This is the ground plate of a robotic mower's charging dock. The mower drives onto it nose first, perhaps off line, and the plate must steer it straight.

Datum: floor level, under the parked mower's nose; x runs back toward the lawn.
- The parked wheels must stand at z 14. Drive wheels: x 464, y ±205, 32 mm wide. Casters: x 159, y ±150, 44 mm wide.
- The mower weighs 11.5 kg. It is about 535 mm wide, and its skirt passes at z 72.
- A charging tower stands at the front on two seats at x -44, y ±36, z 24. Its front wall leaves a way 94 mm wide and 11.5 mm high.
- Two strands of 2.3 mm wire run beneath, 16 mm apart, from the tower along the middle to the rear edge.

It lies on soil in sun and rain, and must be pegged down. We need 20,000 a year.

The plate must lift the wheels to one level, grip them and guide the nose. I mould it in black, UV-stabilised PP, as plain PP turns brittle in the sun, and in one piece with its guide walls, which the volume justifies.

The deck is 3.4 mm thick with its top at z 11, stiffened by a grid of ribs below. Its edge slopes up from 6 mm, so that the wheels climb gently. Ribs 3 mm high carry the casters, one of them right under each parked wheel. Rows of studs every 14.5 mm give the drive wheels grip, up to the cross bar on which they park. Eight more bars ahead of it carry the casters on their way to the ribs.

The curved walls rise to z 124, well above the skirt at 72, so the body can't ride over them. They are hollow, about 21 mm thick at the foot.

A way 24 mm wide and 2.6 mm high passes through rim and ribs for the wires. Gaps in the rim by the walls let water out. Six counterbored holes take ground pegs, and two bosses rise to the tower's seats.

Two of the peg holes are a pair at x 264, y ±67, between the casters' ribs. On the middle line a hole would be only 2.35 mm from the wire on either side, and nothing holds the strands apart, so a peg could cut one. Here the grid's ribs at y ±30 stand between wire and peg.

The part in CadQuery (millimetres):

```python
"""Dock plate."""

import math
import cadquery as cq

AXLE_X = 464
SWIVEL_Y = 150
SCREWS = {2.9: (2.3, 3.3, 6.4), 3.5: (2.8, 3.9, 7.4), 4.2: (3.3, 4.6, 8.6), 5: (4, 5.5, 10.4)}
DOCK_Z, PLATE_Z, PLATE_EDGE, PLATE_WALL = 14, 11, 6, 3.4
PLATE = [(5, 110, 150), (70, 262, 40), (96, 280, 30), (174, 285, 200), (630, 285, 95), (672, 80, 400)]
PLATE_RIBS, PLATE_RIB_X = (50, 84, 118, SWIVEL_Y, 184, 216), (110, 315)
STUD_PITCH, STUD_ROWS, STUD_LANES = 14.5, (-8, 14), (52, 282)
PEG_HOLES = [(620, 142), (264, 67), (90, 200)]  # none on the middle line, where a peg could cut the boundary wire
GUARD_WALL = [(-58, 65), (-50, 108), (-24, 160), (10, 206), (44, 252), (66, 277), (100, 285), (170, 285)]
GUARD_WALL_T, GUARD_WALL_BLEND, GUARD_WALL_SIDE = 21, 3.8, [(-80, 124), (90, 124, 4), (98, 10.5, 52), (165, 8)]
DRAIN_AT = (66, 238)
GUARD_WALL_ARCH = [(-90, 58), (34, 58, 36), (46, -5)]
TOWER_SCREW = (-44, 36, 24)
WIRE_WAY = 24  # the width of the boundary wire's way under the plate


def tan(degrees):
    return math.tan(math.radians(degrees))


def both(half):
    """A whole outline from its half on the +y side."""
    return [*half, *((x, -y, *rest) for x, y, *rest in reversed(half) if y)]


def pairs(*points):
    """Each point, and its twin on the other side."""
    return [(x, side * y, *rest) for x, y, *rest in points for side in ((-1, 1) if y else (1,))]


def oblong(x0, x1, y0, y1, radius=0):
    return [(x0, y0, radius), (x1, y0, radius), (x1, y1, radius), (x0, y1, radius)]


def centred(length, width, radius=0, x=0, y=0):
    return oblong(x - length / 2, x + length / 2, y - width / 2, y + width / 2, radius)


def corners(points, z, inset):
    """Each corner (x, y, radius) moved inward by inset: its place, the ways in and out, and its new radius."""
    spots = [cq.Vector(p[0], p[1], z) for p in points]
    hand = math.copysign(1, sum(a.cross(b).z for a, b in zip(spots, spots[1:] + spots[:1])))
    for k, (spot, point) in enumerate(zip(spots, points)):
        come, go = (spot - spots[k - 1]).normalized(), (spots[(k + 1) % len(spots)] - spot).normalized()
        radius = point[2] if len(point) > 2 else 0
        if radius:
            radius = max(radius - inset * math.copysign(1, come.cross(go).z * hand), 0.3)
        yield spot + cq.Vector(0, 0, hand).cross(come + go) * (inset / (1 + come.dot(go))), come, go, radius


def contour(points, z=0, inset=0):
    """A closed outline of straight lines and rounded corners."""
    turns = []
    for spot, come, go, radius in corners(points, z, inset):
        half = math.acos(max(-1, min(1, come.dot(go)))) / 2
        reach = radius * math.tan(half)
        middle = spot + (go - come).normalized() * (radius * (1 / math.cos(half) - 1)) if reach > 1e-6 else None
        turns.append((spot - come * reach, middle, spot + go * reach))
    edges = []
    for (start, middle, end), after in zip(turns, turns[1:] + turns[:1]):
        if middle is not None:
            edges.append(cq.Edge.makeThreePointArc(start, middle, end))
        if (after[0] - end).Length > 1e-6:
            edges.append(cq.Edge.makeLine(end, after[0]))
    return cq.Wire.assembleEdges(edges)


def prism(points, z0, z1, inset=0):
    return cq.Solid.extrudeLinear(contour(points, z0, inset), [], cq.Vector(0, 0, z1 - z0))


def drafted(points, z0, z1, draft=1.0, inset=0):
    """The outline at z0, narrowing by its draft toward z1."""
    return cq.Solid.makeLoft([contour(points, z0, inset), contour(points, z1, inset + abs(z1 - z0) * tan(draft))], True)


def ruled(below, above):
    """The solid between two flat outlines, edge to edge."""
    ends = [cq.Face.makeFromWires(cq.Wire.assembleEdges(edges)) for edges in (below, above)]
    sides = [cq.Face.makeRuledSurface(a, b) for a, b in zip(below, above)]
    return cq.Solid.makeSolid(cq.Shell.makeShell(ends + sides)).fix()


def across(points, y0=-300, y1=300, inset=0):
    """A side outline (x, z, radius), drawn out from y0 to y1."""
    return prism(points, -y1, -y0, inset).rotate(cq.Vector(0, 0, 0), cq.Vector(1, 0, 0), 90)


def under(line, inset=0, y0=-300, y1=300):
    """All that lies below a line in the side view."""
    return across([*line, (line[-1][0] + 1, -90), (line[0][0] - 1, -90)], y0, y1, inset)


def peg(x, y, z0, z1, d, draft=0.0):
    """A round of diameter d at z1, growing by its draft toward z0."""
    start, way, height = cq.Vector(x, y, z1), cq.Vector(0, 0, math.copysign(1, z0 - z1)), abs(z1 - z0)
    if draft:
        return cq.Solid.makeCone(d / 2, d / 2 + height * tan(draft), height, start, way)
    return cq.Solid.makeCylinder(d / 2, height, start, way)


def boss(x, y, root, face, screw):
    return peg(x, y, root, face, SCREWS[screw][2], 0.7)


def pilot(x, y, face, end, screw):
    """The cored hole of a boss, drafted, with a lead-in at its face."""
    r, way = SCREWS[screw][0] / 2 + 0.05, math.copysign(1, end - face)
    section = [(0, face - way), (r + 0.4, face - way), (r + 0.4, face), (r, face + way * 0.6), (r - abs(end - face) * tan(0.65), end), (0, end)]
    return cq.Workplane("XZ", origin=(x, y, 0)).polyline(section).close().revolve(360, (0, 0), (0, 1)).val()


def web(a, b, z0, z1, t=1.8):
    """A rib from a to b, t thick at its edge z1 and drafted toward its root z0."""
    way = cq.Vector(b[0] - a[0], b[1] - a[1], 0)
    rib = drafted(centred(way.Length, t), z1, z0, -0.6)
    rib = rib.rotate(cq.Vector(0, 0, 0), cq.Vector(0, 0, 1), math.degrees(math.atan2(way.y, way.x)))
    return rib.translate(cq.Vector((a[0] + b[0]) / 2, (a[1] + b[1]) / 2, 0))


def one(shape):
    """The largest solid of a shape, without the offcuts."""
    return max(shape.Solids(), key=lambda solid: solid.Volume())


def pole_spline(p):
    """An even cubic B-spline with the poles p, drawn through its knots."""
    knots = [
        p[0],
        p[1] * (1 / 4) + p[2] * (7 / 12) + p[3] * (1 / 6),
        *((a + b * 4 + c) * (1 / 6) for a, b, c in zip(p[2:], p[3:], p[4:-2])),
        p[-2] * (1 / 4) + p[-3] * (7 / 12) + p[-4] * (1 / 6),
        p[-1],
    ]
    tangents = [(p[1] - p[0]) * 3, (p[-1] - p[-2]) * 3]
    return cq.Edge.makeSpline(knots, tangents=tangents, parameters=[float(k) for k in range(len(knots))], scale=False)


def wall_form(inset):
    """Both guide walls as solids, so far under their surface."""
    def band(z, side):
        lean, line = inset + z * tan(1.6), [(x, side * y) for x, y in GUARD_WALL]
        start, end = line[0][1] + side * lean, line[-1][0]
        faces = []
        for depth in (lean + 0.3, GUARD_WALL_T - lean):
            spots = [c[0] for c in corners([(-66, side * 40), *line, (200, line[-1][1]), (200, 0), (0, 0)], z, depth)][1:-3]
            spots[0], spots[-1] = cq.Vector(spots[0].x, start - side * 3, z), cq.Vector(end, spots[-1].y, z)
            faces.append(pole_spline(spots))
        return [faces[0], cq.Edge.makeLine(faces[0].endPoint(), faces[1].endPoint()),
                faces[1], cq.Edge.makeLine(faces[1].startPoint(), faces[0].startPoint())]

    def blended(wall):
        flanks = [edge for face in sorted(wall.Faces(), key=lambda face: face.Area())[-2:] for edge in face.Edges()]
        tops = [face for face in wall.Faces() if face.geomType() != "BSPLINE" and face.normalAt().z > 0.05]
        return wall.fillet(GUARD_WALL_BLEND, [edge for face in tops for edge in face.Edges() if any(edge.isSame(flank) for flank in flanks)])

    walls = [one(ruled(band(-inset - 1, side), band(130, side)).intersect(under(GUARD_WALL_SIDE, inset)).clean()) for side in (-1, 1)]
    return walls if inset else [blended(wall) for wall in walls]


def plate_form(inset):
    form = drafted(both(PLATE), -1 - inset, PLATE_Z - inset, 4, inset)
    form = form.intersect(cq.Solid.makeLoft([contour(both(PLATE), z - inset, step) for z, step in ((-4, -2), (PLATE_EDGE, -2), (PLATE_Z, 26))], True)).clean()
    form = form.fuse(drafted(oblong(TOWER_SCREW[0] - 12, 40, -46, 46, 8), -1 - inset, PLATE_Z - inset, 3, inset)).clean()
    return one(form.fuse(*wall_form(inset)).clean())


def plate_studs():
    """Ribs and cross bars under the casters' path, and rows of studs under the drive wheels' path, which ends on the hindmost bar."""
    (edge, level), (y0, y1) = (prism(both(PLATE), -1, 1, inset) for inset in (9, 24)), STUD_LANES
    ribs = [drafted(oblong(*PLATE_RIB_X, y - 2.5, y + 2.5, 1.6), PLATE_Z - 1, DOCK_Z, 15) for _, y in pairs(*((0, y) for y in PLATE_RIBS))]
    rows = [AXLE_X + k * STUD_PITCH for k in range(*STUD_ROWS)]
    bars = [drafted(oblong(x - 2.4, x + 2.4, side * y0, side * 228, 1.6), PLATE_Z - 1, DOCK_Z, 15) for x in rows if x <= AXLE_X for side in (-1, 1)]
    spots = [(x, y) for x in rows for y in range(y0 + 4, y1, 22)
             if (x > AXLE_X or y > 230) and edge.isInside(cq.Vector(x, y, 0)) and all(math.dist((x, y), hole) > 14 for hole in PEG_HOLES)]
    tops = [DOCK_Z - (0 if level.isInside(cq.Vector(x, y, 0)) else 2) for x, y in spots]
    return ribs + bars + [drafted(centred(2, 2, 0, x, side * y), top, top - 5.5, -16) for (x, y), top in zip(spots, tops) for side in (-1, 1)]


def plate_drains():
    """Gaps in the rim where it runs into the guide walls, and the boundary wire's way along the middle, through rim and ribs"""
    top = PLATE_EDGE - PLATE_WALL
    return [*(peg(x, y, -2, top, 36) for x, y in pairs(DRAIN_AT)), prism(oblong(-70, 690, -WIRE_WAY / 2, WIRE_WAY / 2), -2, top)]


grid = [web((x, -y), (x, y), PLATE_Z - 2, 0, 1.6) for x, y in [(60, 190), *((x, 258) for x in (140, 210, 290, 355, 420, 485, 550)), (605, 220)]]
grid += [web((45 + abs(y) / 5, y), (660 - abs(y) / 5, y), PLATE_Z - 2, 0, 1.6) for y in (-225, -170, -100, -30, 30, 100, 170, 225)]
bosses = [boss(x, y, PLATE_Z - 1, z, 4.2) for x, y, z in pairs(TOWER_SCREW)]
arch = under(GUARD_WALL_ARCH).cut(prism(both(PLATE), -20, PLATE_Z + 1, -0.5), prism(oblong(-70, 40, -50, 50), -20, 30))
holes = [peg(x, y, PLATE_Z - depth, PLATE_Z + 1, d) for x, y in pairs(*PEG_HOLES) for depth, d in ((4, 9), (1, 20))]
pilots = [pilot(x, y, z, PLATE_Z - 4, 4.2) for x, y, z in pairs(TOWER_SCREW)]

plate = plate_form(0).cut(plate_form(PLATE_WALL)).clean()
plate = plate.fuse(*grid, *bosses).clean()
plate = plate.cut(prism(oblong(-200, 800, -400, 400), -9, 0), *arch.Solids()).clean()
plate = plate.cut(*plate_drains(), *holes, *pilots).clean()
plate = plate.fuse(*plate_studs()).clean()

result = cq.Workplane(obj=one(plate))
```
